Design the block that holds a hub motor's axle and slides up and down on two upright posts. Zero is on the axle's centreline, in the plane of the posts; x points outboard, y along the robot.

The posts stand at y = ±45. Their ball bushes have a 21 mm body, 51 mm long below a 32 mm square flange with M4 screws at (±11.3, ±11.3); the flanges sit at z = 20. The axle is 17 mm thick with two flats 14 apart, and must drop out downward. A flat clamp plate, 50 mm long in y, presses on its lower flat with four M6 screws at (±10, ±16). An anti-roll link is held on the inboard side by M4 screws at y = 31 and 57, z = −10.

The tyre runs at x = 46 and pushes up with 650 N at most; the motor twists the axle with 15 N m. The motor's case turns at x = 22. Left and right together make 400 a year.

Two bush seats must be parallel to each other and square to the axle, or the slide jams. So the block is milled from 40 × 40 mm aluminium bar, 124 mm long, with both 21 H7 bores and the axle's groove cut in one clamping. A bent steel bracket would not hold that.

At 40 mm wide it stays 2 mm off the motor's case and leaves 9.5 mm of wall inboard and outboard of each bore. The groove is 17.1 mm wide and open below. The axle's upper flat bears on its roof over the full 40 mm. The 15 N m acts as a couple on a flat 9.6 mm wide, about 24 MPa at its edge. The tyre's 650 N, 46 mm outboard, adds about 13 MPa at one end of the groove.

A recess 50.4 mm long guides the clamp plate. Its roof lies 0.2 mm above the axle's lower flat, so the screws squeeze the axle and not the block.

The link's threads are on both flanks, which lets one part serve left and right.

The model, in build123d:

```python
"""Wheel carrier."""

import math
from build123d import *

def four(x, y, y0=0):
    return [(i * x, y0 + j * y) for j in (-1, 1) for i in (-1, 1)]


def pair(x, y=0):
    return [(-x, y), (x, y)]


def shifted(points, by):
    return [(x + by[0], y + by[1]) for x, y in points]


def ring_of(r, count, start=0):
    return [(r * math.cos(a), r * math.sin(a)) for a in (math.radians(start + 360 * k / count) for k in range(count))]


AXLE_D = 17
AXLE_FLATS = 14
CARRIER = 40
CARRIER_L = 124
CAP_L = 50
CAP_GAP = 0.2
CAP_SCREWS = four(10, 16)
CAP_THREAD = 18
GUIDE_Y = 45
BUSH_D = 21
BUSH_SCREWS = ring_of(16, 4, 45)
BUSH_SEATS, BUSH_THREAD, BUSH_DRILL = [(0, -GUIDE_Y), (0, GUIDE_Y)], 10, 13
BAR_Y = 140
BAR_ARM = 96
SHOE_Y = BAR_Y - BAR_ARM
SHOE_SCREWS = pair(13, -10)
SHOE_THREAD = 8.5
SHOE_DRILL = 12


def rod(d, z0, z1, at=((0, 0),), on=Plane.XY, mode=Mode.ADD, taper=0):
    """Round bosses from z0 to z1."""
    with BuildSketch(on.offset(z0)) as sketch:
        with Locations(*at):
            Circle(d / 2)
    extrude(sketch.sketch, abs(z1 - z0), dir=on.z_dir * math.copysign(1, z1 - z0), taper=taper, mode=mode)


def bore(d, z0, z1, at=((0, 0),), on=Plane.XY, taper=0):
    rod(d, z0, z1, at, on, Mode.SUBTRACT, taper)


def oblong(w, l, r=0, on=Plane.XY, at=((0, 0),), grow=0):
    with BuildSketch(on) as sketch:
        with Locations(*at):
            if r:
                RectangleRounded(w + 2 * grow, l + 2 * grow, max(r + grow, 1))
            else:
                Rectangle(w + 2 * grow, l + 2 * grow)
    return sketch.sketch


def slab(w, l, z0, z1, at=((0, 0),), r=0, on=Plane.XY, mode=Mode.ADD):
    """Rectangular pads from z0 to z1."""
    extrude(oblong(w, l, r, on.offset(z0), at), z1 - z0, dir=on.z_dir, mode=mode)


def pocket(w, l, z0, z1, at=((0, 0),), r=0, on=Plane.XY):
    slab(w, l, z0, z1, at, r, on, Mode.SUBTRACT)


half = CARRIER / 2
with BuildPart() as carrier:
    Box(CARRIER, CARRIER_L, CARRIER)
    bore(BUSH_D, -half, half, BUSH_SEATS)  # H7
    chamfer(carrier.edges().filter_by(GeomType.CIRCLE), 0.5)
    pocket(CARRIER, CAP_L + 0.4, -half, CAP_GAP - AXLE_FLATS / 2)  # guides the cap
    pocket(CARRIER, AXLE_D + 0.1, -half, AXLE_FLATS / 2)  # the axle's upper flat bears here
    bore(5, -half, half, CAP_SCREWS)
    bore(6, -half, CAP_GAP - AXLE_FLATS / 2 + CAP_THREAD, CAP_SCREWS)
    for seat in BUSH_SEATS:
        bore(3.3, half - BUSH_DRILL, half, shifted(BUSH_SCREWS, seat))
        bore(4, half - BUSH_THREAD, half, shifted(BUSH_SCREWS, seat))
    for s in (-1, 1):  # on both flanks, so that one carrier serves left and right
        for d, deep in ((3.3, SHOE_DRILL), (4, SHOE_THREAD)):
            bore(d, s * half, s * (half - deep), shifted(SHOE_SCREWS, (SHOE_Y, 0)), Plane.YZ)

result = carrier.part
```
